- Each grinding head of the machine moves up and down by 120 mm and trails four hoses and a motor cable. This part guides them at the side of the fixed bridge, so that they swing only in front of it.
- Datum: the bridge's flat side face; heights from the top of the machine base.
- Hoses, 8 mm outside: at 555, 738, 776 and 925 mm. Cable, 13 mm: at 897 mm. All run front to rear, 30 mm out from the side face, to valves and cable entries behind.
- They leave the head 430 to 554 mm in front of the part. From the position in which they lie level, the head goes 74 mm up and 46 mm down.
- The part's middle lies 22 mm in front of the bridge's rear face, one on the left and one on the right.
- Load: only the pull of the lines. Clean room, 22 °C, some splashes.
- 60 a year.

Five lines need fixed places on the bridge, in one row, so that they can't rub on each other. A bar of 6061 aluminium, 45 × 20 × 400 mm, does this. At 60 a year it is milled from plate, without a mould, and anodised.

The holes stand at the heights of the head's own connections, 30 mm from the bridge. They are 8.5 mm for the hoses and 13.5 mm for the cable, half a millimetre over each line. A line is held sideways but can slip lengthwise as the head moves. The head's rise of 74 mm over 430 mm tilts a line by up to 10°, and a plain hole gives it only 1.4°, so at sharp mouths hoses and live motor cable would bend over the edge and chafe at every stroke. Both mouths of all five holes therefore have a 3 mm radius, on which a tilted line bears without an edge.

Two M6 screws pass through the full 45 mm width into the bridge. They lie at 620 and 860 mm, between the lines, so no screw crosses a hole. The bar is symmetrical from front to rear, and the same piece, turned half round, serves the other side. Its outer corners have a 10 mm radius.

The model, in OpenSCAD:

```openscad
// Hose comb. Holds a head's hoses and its motor cable; from here to the spindle they swing with the feed.
// Origin: on the bridge's side face, 320 mm above the top of the machine base, in the middle of the comb's thickness; x points away from the bridge, z up.

$fn = 96;
eps = 0.1;

CLEAR = 6.6;  // M6

CABLE_GLAND_TUBE = 13;
CABLE_GLAND_HIGH = 22;
UNION_PORT_Z = 50;
CAP_TOP = 555;
JACKET_ZS = [418, 456];
AIR_INLET_Z = 235;
COMB_LANE = 30;
COMB_T = 20;
MOUTH_R = 3;  // the lines tilt by up to 10 degrees, and would chafe on sharp mouths
COMB_SCREW_GRIP = 45;
COMB_SCREW_ZS = [300, 540];

hoses = [AIR_INLET_Z, JACKET_ZS[0], JACKET_ZS[1], CAP_TOP + UNION_PORT_Z];
low = hoses[0] - 15;
top = hoses[3] + 15;
wide = COMB_SCREW_GRIP;
corner_r = 10;

// The comb's outline in (x, z), rounded at the corners away from x = 0.
module outline() {
    hull() {
        translate([0, low])
            square([wide - corner_r, top - low]);
        for (z = [low + corner_r, top - corner_r])
            translate([wide - corner_r, z])
                circle(r = corner_r);
    }
}

// A hole through the comb's thickness, rounded at both mouths.
module lane_hole(z, d) {
    translate([COMB_LANE, 0, z])
        rotate([90, 0, 0])
            rotate_extrude()
                difference() {
                    translate([0, -COMB_T / 2 - eps])
                        square([d / 2 + MOUTH_R, COMB_T + 2 * eps]);
                    hull()  // the wall that stays round the hole
                        for (s = [-1, 1])
                            translate([d / 2 + MOUTH_R, s * (COMB_T / 2 - MOUTH_R)])
                                circle(r = MOUTH_R);
                }
}

difference() {
    rotate([90, 0, 0])
        linear_extrude(height = COMB_T, center = true)
            outline();

    for (z = hoses)
        lane_hole(z, 8.5);
    lane_hole(CAP_TOP + CABLE_GLAND_HIGH, CABLE_GLAND_TUBE + 0.5);

    for (z = COMB_SCREW_ZS)
        translate([-eps, 0, z])
            rotate([0, 90, 0])
                cylinder(d = CLEAR, h = COMB_SCREW_GRIP + 2 * eps);
}
```
